- Upper rear cover of a dryer's cabinet, with the mains connection and openings for gas pipes.
- Seen from behind: x from the middle, z from the floor; mm.
- It lies on side panel flanges that end at x ±243 with a 3 mm corner radius. M6 points: (±223.5, 725) and (±223.5, 780).
- Below, a removable panel ends at z 701. Above, the shroud's skirt hangs outside it down to z 805, and a bracket closes the space at 830.
- It carries a C14 inlet at (140, 750), body 27.2 × 19.7, M3 screws 40 apart; and fuse holders, M14, at (80, 750) and (45, 750).
- A 6.3 mm earth tab is welded to its inside at (15, 745), for a wire to the frame.
- Exhaust pipes enter at (-66, 750), G3/8, and at (-148, 773) and (-185, 764), G1/4. Their sockets end 1.5 mm inside the panel.
- A vent valve's Ø5 stem passes out at (-112, 750). Its knob comes off.
- The panel must come away with the shroud in place. 40 a year.

The awkward demand is removal: the top edge should tuck behind the shroud's skirt, yet the shroud stays on. I let the panel reach z 815, 10 mm behind the skirt. With pipes, vent knob and the lower panel off, it drops 12 mm, clears the skirt by 2 and comes away to the rear.

The vent valve's stem stays where it is during that drop. Its opening is therefore a slot, 8 mm wide and 20 high, which extends upward from the stem. The pipe sockets end inside the panel and don't hinder it.

Each pipe gets a 26 mm hole, which leaves more than 4 mm round the larger thread. Inlet and fuse holders sit in close cut-outs, 27.5 × 20 and 14.5 mm, and travel with the panel.

It is a flat sheet of 1.5 mm DC01, 480 × 113 mm. The flanges behind its ends support it, so it needs no bends. The openings have several shapes, and at forty a year a laser cuts them without special tools.

The part in OpenSCAD (millimetres):

```openscad
// Mains panel, seen from behind: x from the middle, z from 98.5 mm above the floor (PANEL_Z).
// Its outer face is y = 0.

$fn = 96;

CLEAR_M3 = 3.4;
CLEAR_M6 = 6.6;
CLEAR_M14_FINE = 14.5;
WIDTH = 504;
SKIRT_Z = 805;
SHEET = 1.5;
OVERHANG = 9;
SIDE_X = WIDTH / 2 - OVERHANG;
FLOOR_Z = 100;
PANEL_Z = FLOOR_Z - SHEET;
PANEL_TOP = SKIRT_Z + 10;
REAR_SPLIT_Z = 702;  // between service panel and mains panel
PANEL_DROP = PANEL_TOP - SKIRT_Z + 2;  // the mains panel drops out of the shroud before it comes away
REAR_CORNER = 2;
MAINS_SCREW_Z = [725, 780];
// IEC 60320 C14
MAINS_X = -140;
MAINS_Z = 750;
MAINS_CUT = [27.5, 20];
MAINS_SCREWS = 40;
FUSE_X = [-80, -45];
BOX = 30;
RIVET_HEAD = 1.5;
FRAME_X = SIDE_X - 2 * SHEET - RIVET_HEAD;
POST_X = FRAME_X - BOX / 2;
TUBE_LEVEL = 782;
TUBE_STEP = 9;  // the gas tubes inside the cabinet lie in layers
OUTLETS = [[148, TUBE_LEVEL - TUBE_STEP], [185, TUBE_LEVEL - 2 * TUBE_STEP]];
BURST_HOLE = 26;
// the G3/8 socket, in a block that also carries the vent valve
BLOW_OFF_X = 66;
BLOW_OFF_Z = 750;
VENT_BLOCK = [44, 60, 30];
HAND_VENT_OUT = 24;
STEM_SLOT = 8;

VENT_SEAT = [BLOW_OFF_X, BLOW_OFF_Z];
HAND_VENT_AT = VENT_SEAT + [VENT_BLOCK[0] / 2 + HAND_VENT_OUT, 0];

module rounded(size, r) {
    offset(r) square([size[0] - 2 * r, size[1] - 2 * r], center = true);
}

// A flat rear panel, seen from outside.
module rear_sheet(z0, z1, screws) {
    difference() {
        translate([0, (z0 + z1) / 2 - PANEL_Z])
            rounded([2 * (SIDE_X - 2 * SHEET), z1 - z0], REAR_CORNER);
        for (s = [-1, 1], z = screws)
            translate([s * POST_X, z - PANEL_Z]) circle(d = CLEAR_M6);
    }
}

// Places a cut in the panel before a point [x, z] of the machine, whose x runs the other way and whose z starts at the floor.
module before(at) {
    translate([-at[0], at[1] - PANEL_Z]) children();
}

module panel() {
    rotate([90, 0, 0])
        translate([0, 0, -SHEET])
            linear_extrude(SHEET)
                difference() {
                    rear_sheet(REAR_SPLIT_Z, PANEL_TOP, MAINS_SCREW_Z);
                    before([MAINS_X, MAINS_Z]) {
                        rounded(MAINS_CUT, 1);
                        for (s = [-1, 1])
                            translate([s * MAINS_SCREWS / 2, 0]) circle(d = CLEAR_M3);
                    }
                    for (x = FUSE_X)
                        before([x, MAINS_Z]) circle(d = CLEAR_M14_FINE);
                    for (at = [OUTLETS[0], OUTLETS[1], VENT_SEAT])
                        before(at) circle(d = BURST_HOLE);
                    // the panel drops past the hand vent's stem
                    before(HAND_VENT_AT)
                        hull()
                            for (y = [0, PANEL_DROP])
                                translate([0, y]) circle(d = STEM_SLOT);
                }
}

panel();
```
